In a robot's wrist joint this part separates the greased reducer from the dry motor and holds the rotor's front bearing. z = 0 is the reducer's rear face; the motor is on the positive side.

- Housing: an 80 mm ground bore, with a shoulder at z = 5. Twelve M3 screws on a 74 mm circle, the first at 15°, clamp reducer and part against it. The joint's 70 N·m peak passes through this clamping.
- Bearing 26 × 5 mm, from z = −2.5 to 2.5. It takes thrust both ways and goes in from the motor's side.
- Shaft 17 mm, with a 19.7 mm snap ring, 1.2 mm thick, directly ahead of the bearing.
- Reducer's rear face: flat from 66.5 mm across outward, and sunk to z = −1 inside that.
- Room on the reducer's side: 42 mm across, back to z = −13.
- No grease may pass, along the shaft or round the outside.
- 1,500 a year.

The bearing has to run true to the reducer, so both are centred in the same ground bore. The rim is 79.99 mm, which leaves 0.01 mm of play. The piece is turned from aluminium 6061-T6 and its rim ground.

A 5 mm plate fills the space between reducer and shoulder, with twelve 3.4 mm holes for the clamping screws. A 32 mm boss reaches 7.5 mm toward the reducer, well inside the room given, and leaves 3 mm of wall round the bearing.

Thrust is held one way by a 2 mm web and the other way by a snap ring in a groove behind the bearing. The web's bore is 21.5 mm, so the shaft's 19.7 mm ring turns freely inside it.

Ahead of the web is a 23 mm seat for a 3 mm lip seal, which keeps grease off the shaft's path. A groove 0.75 mm deep in the reducer's side takes a 1 mm O-ring, just inside the screws, and closes the way round the outside.

The model, in CadQuery:

```python
"""Bearing plate 17. z = 0 is the axis of the housing's side port; the reducer's rear face, the brief's z = 0, lies at z = -33 here."""

import cadquery as cq

front = 57  # port's axis to the housing's front rim
screw = 3  # thread of coupling, reducer and carrier screws
reducer_d = 80  # hat-type strain wave unit
reducer_length = 26.5
reducer_pcd = 74
reducer_n = 12
plate = 5  # bearing plate
plate_ring = 67  # bore of the O-ring that shuts the grease room
bearing_d, bearing_width = 26, 5  # 6803, of the rotor shaft
seal_d = 23
seal_width = 3

CORD_GROOVE = 1.3
CORD_DEPTH = 0.75
CENTRING = 0.01
LEAD = 0.5  # lead-in chamfer
PILOT = 2  # depth of the circular spline in the flange
SNAP = 1.2
SNAP_DEPTH = 0.4
GROOVE_PLAY = 0.1  # a ring's groove is this much wider than the ring
SNAP_LAND, SEAL_WEB = 1.3, 2  # of the bearing plate: behind its ring, and between bearing and seal
CLEARANCE = {3: 3.4}

# levels along z
collar_z = -front - 0.5
spline_z = collar_z - PILOT
plate_z = spline_z + reducer_length
shoulder_z = plate_z + plate
bearing_end = shoulder_z - SNAP_LAND - SNAP
bearing_z = bearing_end - bearing_width
web_z = bearing_z - SEAL_WEB
seal_z = web_z - seal_width

# radii
rim = (reducer_d - CENTRING) / 2
seat = (bearing_d + CENTRING) / 2
root = bearing_d / 2 + SNAP_DEPTH
boss = bearing_d / 2 + 3
seal = seal_d / 2
web = (seal_d - 1.5) / 2

# The bearing comes from the motor's side and the seal from the reducer's; the web between them passes the shaft's snap ring.
profile = [
    (seal, seal_z + 0.3),
    (seal + 0.3, seal_z),
    (boss - LEAD, seal_z),
    (boss, seal_z + LEAD),
    (boss, plate_z),
    (rim, plate_z),
    (rim, shoulder_z - LEAD),
    (rim - LEAD, shoulder_z),
    (seat + 0.3, shoulder_z),
    (seat, shoulder_z - 0.3),
    (seat, bearing_end + SNAP),
    (root, bearing_end + SNAP),
    (root, bearing_end - GROOVE_PLAY),
    (seat, bearing_end - GROOVE_PLAY),
    (seat, bearing_z),
    (web, bearing_z),
    (web, web_z),
    (seal, web_z),
]

screw_holes = (
    cq.Workplane("XY", origin=(0, 0, plate_z))
    .polarArray(reducer_pcd / 2, 180 / reducer_n, 360, reducer_n)
    .circle(CLEARANCE[screw] / 2)
    .extrude(plate)
)

cord_groove = (
    cq.Workplane("XY", origin=(0, 0, plate_z))
    .circle(plate_ring / 2 + CORD_GROOVE)
    .circle(plate_ring / 2)
    .extrude(CORD_DEPTH)
)

result = (
    cq.Workplane("XZ")
    .polyline(profile)
    .close()
    .revolve(360, (0, 0), (0, 1))
    .cut(screw_holes)
    .cut(cord_groove)
)
```
